Users of a small printer turn and press this knob to work through its menu. It fits a 6 mm encoder shaft that stands 7.5 mm out of the front panel, with a flat that leaves 4.5 mm; the encoder's bush, 7.4 mm across, stands 0.5 mm proud of the panel, and a press moves the shaft in by 0.5 mm. The panel's side edge is 16.5 mm from the axis and the display's window 25 mm, the knob must come off again for repair, and the workshop needs two a year.

A diameter of 27 mm gives the fingers a good grip and stays 3 mm inside the panel's edge.

The shaft's end meets the floor of a 6.5 mm deep bore, which sets the knob 1 mm off the panel. A press uses 0.5 mm of that. The bore opens into a cone 8.4 mm wide, so the knob clears the bush when pressed.

Printed threads wear out, so an M3 set screw runs in a steel nut, dropped into a slot from behind, and bears on the shaft's flat. With a 10 mm screw its outer end stays 2 mm below the rim. Loosening it frees the knob.

It is 8 mm high with a 1.5 mm chamfer round the front. I print it in PETG, face down, so the visible face is smooth and bore and nut slot are open upward and need no supports.

The part in CadQuery (millimetres):

```python
"""Knob. z = 0 is its back, 1 mm off the panel, and z points to the user.
It sits on the shaft's end; when it is pushed, its back comes level with the end of the encoder's bush, which its mouth clears."""

import cadquery as cq

M3_CLEAR = 3.4
M3_NUT_AF = 5.5
M3_NUT_H = 2.4
PLAY = 0.3  # in all, on the nut's width and on its thickness
KNOB_D = 27
KNOB_H = 8
KNOB_GAP = 1
ENCODER_D = 6
ENCODER_L = 7.5
KNOB_SCREW_Z, KNOB_NUT, KNOB_MOUTH = 3.5, 8, 8.4

deep = ENCODER_L - KNOB_GAP
knob = cq.Workplane("XY").circle(KNOB_D / 2).extrude(KNOB_H).faces(">Z").edges().chamfer(1.5)

shaft = cq.Workplane("XY").circle((ENCODER_D + 0.2) / 2).extrude(deep)  # EC11 shaft: 6 mm with a flat at 4.5

# A set screw in a captive nut bears on the flat
screw = cq.Workplane("XZ").center(0, KNOB_SCREW_Z).circle(M3_CLEAR / 2).extrude(-KNOB_D)
nut = (
    cq.Workplane("XY")
    .box(M3_NUT_AF + PLAY, M3_NUT_H + PLAY, KNOB_SCREW_Z + 3.3, centered=(True, False, False))
    .translate((0, KNOB_NUT - M3_NUT_H - PLAY, 0))
)

# A 90 degree countersink from the back
mouth_r, inner_r = KNOB_MOUTH / 2, (ENCODER_D - 1) / 2
mouth = cq.Workplane(obj=cq.Solid.makeCone(mouth_r, inner_r, mouth_r - inner_r))

result = knob.cut(shaft).cut(screw).cut(nut).cut(mouth)
```
